- Holds the roof plate of a small quadcopter 20 mm above its main deck. Six posts share the roof; this one is used in four places.
- An M2 screw enters each end: 4.5 mm deep at the top, and up to 5 mm at the bottom.
- At the tail, two printed mounts slide over the post. Their bores are 3.8 mm, with crush ribs inside on a 3.42 mm circle, and they should grip without being forced.
- Load: the battery presses the roof with 16 N at full throttle, so about 3 N a post. Crashes add sideways knocks.
- Weight counts. 8,000 a year, used outdoors.

Three newtons is almost nothing for a metal post, so the screws and the printed mounts settle the size. At 3.5 mm diameter the post squeezes the ribs by 0.04 mm a side and still clears the 3.8 mm bore. Round an M2 thread that leaves a wall of 0.75 mm. The section there is 6.5 mm², and 3 N gives about 0.5 MPa.

Aluminium 7075-T6 keeps the post light and its short threads strong. It is turned from bar, with faces 20 mm apart that set the roof's height.

Each end is threaded 6 mm deep, 1 mm more than the longest screw needs, and drilled to 7.6 mm so that the tap has room. The middle stays solid. Both ends are alike, so the post can't be fitted upside down. A 0.2 mm chamfer leads it into the ribs.

CAD program (build123d, mm):

```python
"""Short standoff."""

from build123d import *

M2 = 2
M2_CORE = 1.6
POST_D = 3.5
SHORT_POST = 20
POST_THREAD, POST_DRILL = 6, 7.6


def outline(corners, plane=Plane.XY):
    """A closed outline through corners (x, y) or (x, y, radius)."""
    with BuildSketch(plane) as sketch:
        Polygon(*[c[:2] for c in corners], align=None)
        for x, y, r in (c for c in corners if len(c) > 2 and c[2]):
            fillet(sketch.vertices().sort_by_distance((x, y, 0))[0], r)
    return sketch.sketch


def half_section(points):
    """(radius, height) points, to be revolved about z."""
    return outline(points, Plane.XZ)


length = SHORT_POST

r, core = M2 / 2, M2_CORE / 2
hole = [(0, POST_DRILL + 0.5), (core, POST_DRILL), (core, POST_THREAD), (r, POST_THREAD), (r, 0), (POST_D / 2 - 0.2, 0), (POST_D / 2, 0.2)]
with BuildPart() as post:
    revolve(half_section(hole + [(x, length - z) for x, z in reversed(hole)]), Axis.Z)

result = post.part
```
